- Hand lever and shaft in one: it turns a cam that presses a gel holder onto its pads, and slides out by 7.5 to free it.
- Datum: the outer face of the bearing's boss, on the axis.
- Bearing: 16.3 bore at the face, narrowing inward at 0.6° a side; boss 24 across.
- Cam: its face lies 21 inward from the datum. It has a D-shaped stub, 10 in diameter with the flat 3 from the axis, opposite the lobe, and 5 long. A 2.9 x 9.5 tapping screw, driven from the knob's outer end, holds it.
- Torque 450 N mm, with no more than 15 N from a finger. The lever must point the way the lobe does.
- The two settings, 115° and 68° from the lever, are read against a mark above the boss. One knob must serve both sides of the stand, which turn opposite ways.
- Wet gloves; 10,000 a year.

A finger pushing 35 mm from the axis needs 450 / 35 = 13 N, so the lever reaches 40 mm. It is 10 mm wide and 12 mm deep, enough for a wet glove.

Hub, lever and shaft are one ABS moulding. The 22 mm hub is the shoulder that stops on the boss. The shaft is 16 mm there and tapers at the bearing's own 0.6°, which keeps 0.3 mm of play along it when home and frees it as it slides out.

A solid shaft would sink and cool slowly, so it is cored from the outer face, with walls of about 3 mm. The coring ends at a 2.4 mm floor, which is the screw's seat. Behind that floor a D-shaped socket, 0.2 mm larger than the stub, takes the torque, so the screw only holds the cam on.

Four shallow grooves in the hub mark 115° and 68° to both sides of the lever.

The model, in OpenSCAD:

```openscad
// Knob. z = 0 bears on the bracket's boss; the lever points along +x.

$fn = 96;
eps = 0.01;

DRAFT = 1;
FINE_DRAFT = 0.6;
RAMP_ANGLE = 6;
THIN_GEL = 1;
THICK_GEL = 1.5;
BOSS_Y = 53;
CAM_THROW = 6;
CAM_T = 8.5;
CAM_Y = 23.5;
HUB_D = 22;
HUB_L = 20;
SHAFT_D = 16;
KNOB_WALL = 3;
LEVER_L = 40;
LEVER_W = 10;
LEVER_T = 12;
STUB_D = 10;
STUB_FLAT = 3;
STUB_L = 5;
STUB_PLAY = 0.2;
SCREW_FLOOR = 2.5;
SCREW_D = 2.9;
CAM_SET = 65;  // degrees short of dead centre on a 1.0 gel: the eccentric locks by friction, and has 3.5 left for a wedge that sits lower
THICK_LIFT = (THICK_GEL - THIN_GEL) / tan(RAMP_ANGLE);  // a wedge stands so much higher on a 1.5 gel
TICKS = [180 - CAM_SET, acos(THICK_LIFT / CAM_THROW - cos(CAM_SET))];  // from the lever: the settings for gels of 1.0 and of 1.5
SHAFT_L = BOSS_Y - CAM_Y - CAM_T;
SCREW_Z = STUB_L + SCREW_FLOOR - SHAFT_L;

function rise(length, angle) = length * tan(angle);

// A solid of revolution about Z from its (radius, z) corners.
module turned(outline) {
    rotate_extrude() polygon(outline);
}

// The socket for the cam's stub, narrowing upwards from z = 0
module stub_socket(h) {
    r = (STUB_D + STUB_PLAY) / 2;
    flat = STUB_FLAT + STUB_PLAY / 2;
    lean = rise(h, FINE_DRAFT);
    intersection() {
        cylinder(h = h, r1 = r, r2 = r - lean);
        rotate([90, 0, 0])
            linear_extrude(2 * STUB_D, center = true)
                polygon([[-flat, 0], [STUB_D, 0], [STUB_D, h], [lean - flat, h]]);
    }
}

// The lever's rounded outline at the top, drafted down to z = 0
module lever_block(h, draft, inset = 0) {
    r = 3.5 - inset;
    start = inset > 0 ? HUB_D / 2 + 0.5 : 0;
    y = LEVER_W / 2 - inset - r;
    hull()
        for (x = [start + r, LEVER_L - inset - r], side = [-1, 1])
            translate([x, side * y, 0])
                cylinder(h = h, r1 = r - rise(h, draft), r2 = r);
}

module knob_hollow() {
    // The knob is cored from its outer face, down to the seat of the cam's screw
    hub = HUB_D / 2 - KNOB_WALL;
    shaft = SHAFT_D / 2 - KNOB_WALL;
    hole = SCREW_D / 2 + 0.15;
    end = STUB_L + 0.1 - SHAFT_L - eps;
    turned([
        [0, end],
        [hole, end],
        [hole, SCREW_Z],
        [shaft - rise(SHAFT_L, DRAFT), SCREW_Z],
        [shaft, KNOB_WALL],
        [hub, KNOB_WALL],
        [hub + rise(HUB_L, DRAFT), HUB_L],
        [hub + rise(HUB_L, DRAFT), HUB_L + eps],
        [0, HUB_L + eps]
    ]);
}

module ticks() {
    h = HUB_L - LEVER_T - 0.5 + eps;
    for (tick = TICKS, s = [1, -1])
        rotate([0, 0, s * tick])
            translate([HUB_D / 2 + 0.1, 0, -eps])
                linear_extrude(h, scale = 1 - 2 * rise(h, DRAFT))
                    square(1, center = true);
}

module knob() {
    hub = HUB_D / 2;
    shaft = SHAFT_D / 2;
    end = shaft - rise(SHAFT_L, FINE_DRAFT);
    difference() {
        union() {
            turned([
                [0, -SHAFT_L],
                [end - 0.5, -SHAFT_L],
                [end, 0.5 - SHAFT_L],
                [shaft, 0],
                [hub, 0],
                [hub + rise(HUB_L, DRAFT), HUB_L],
                [0, HUB_L]
            ]);
            translate([0, 0, HUB_L - LEVER_T])
                lever_block(LEVER_T, DRAFT);
        }
        translate([0, 0, HUB_L - LEVER_T - eps])
            lever_block(LEVER_T - KNOB_WALL + eps, -DRAFT, inset = KNOB_WALL - 0.5);
        translate([0, 0, -SHAFT_L - eps])
            stub_socket(STUB_L + 0.1 + eps);
        knob_hollow();
        ticks();
    }
}

knob();
```
